Requirements for the plate that holds one crank drive in the side of a drum. The gearbox shaft's axis is the datum.

- Gearbox behind the plate: flange 90 square, centring pilot 80 across and 4 high, four M8 threads on a circle of 100, at 45° to the vertical.
- Supports behind the plate: M8 threads in two rows, 80 above and 80 below the axis, at 0 and ±57 sideways.
- Room: floor and rim are 101 below and above the axis; corner covers begin 84 to each side.
- The shaft must sit in the right place without adjustment, since the crank's reach depends on it.
- Loads: 338 N m about the shaft, reversing, and 2.0 kN across it, 116 in front of the gearbox flange.
- The plate is part of the earthed enclosure.
- Needed: 240 a year.

The load comes through the gearbox's four screws and leaves through six at the edges, so a flat plate is enough. I use 5 mm S235. The pilot, 4 mm high, then sits wholly within the plate's thickness.

Laser cutting gives the outline and the clearance holes of 9 mm. It isn't accurate enough to centre the gearbox, so the 80 mm hole is bored to H7 afterwards. The screws only clamp. The plate itself can shift 0.5 mm on its supports, since its holes are 9 mm for M8, and the crank's reach shifts as much. On a crank of 178 mm that is 0.3%, so it needs no adjustment.

About the shaft, the four outer support screws stand 98 mm from the axis and the two middle ones 80 mm. At 338 N m the outer ones carry 0.65 kN each, and the load across the shaft adds 2.0 / 6 = 0.33 kN, which is light for M8. The overhung load adds 2.0 × 116 = 232 N m, or 1.5 kN for each row, 160 mm apart.

The plate is 156 × 194, which leaves 6 mm to each cover and 4 mm to floor and rim. It is powder coated, with the gearbox's seat masked, so that paint can't tilt the gearbox. Two strips across the back, from 63 to 93 above and below the axis, must be masked as well: there the plate bears on its supports, and paint would cut it off from earth.

The model, in FreeCAD:

```python
"""Wall."""

import math

import FreeCAD as App
import Part
from FreeCAD import Vector

CLEAR = {3: 3.4, 4: 4.5, 5: 5.5, 6: 6.6, 8: 9, 12: 13.5}  # clearance holes, by thread
SCREW_ROW = 80  # wall and cover screws, above and below the crank shaft
WALL_SCREWS = (-57, 0, 57)
WALL_W, WALL_H, WALL_T = 156, 194, 5
GEAR_PILOT = 80
GEAR_CIRCLE = 100


def turned(point, angle):
    """A point of the plane, turned about the origin."""
    c, s = math.cos(math.radians(angle)), math.sin(math.radians(angle))
    return point[0] * c - point[1] * s, point[0] * s + point[1] * c


def both(values):
    return [sign * v for sign in (-1, 1) for v in values]


WALL_HOLES = [(y, z) for z in both([SCREW_ROW]) for y in WALL_SCREWS]
GEAR_HOLES = [turned((GEAR_CIRCLE / 2, 0), 45 + 90 * i) for i in range(4)]

wall = Part.makeBox(WALL_W, WALL_H, WALL_T, Vector(-WALL_W / 2, -WALL_H / 2, 0))
corners = [e for e in wall.Edges if abs(e.CenterOfMass.z - WALL_T / 2) < 1e-6]
wall = wall.makeFillet(4, corners)

holes = [Part.makeCylinder(GEAR_PILOT / 2, WALL_T)]
for x, y in WALL_HOLES + GEAR_HOLES:
    holes.append(Part.makeCylinder(CLEAR[8] / 2, WALL_T, Vector(x, y, 0)))
wall = wall.cut(holes)

result = wall
Part.show(result)
```
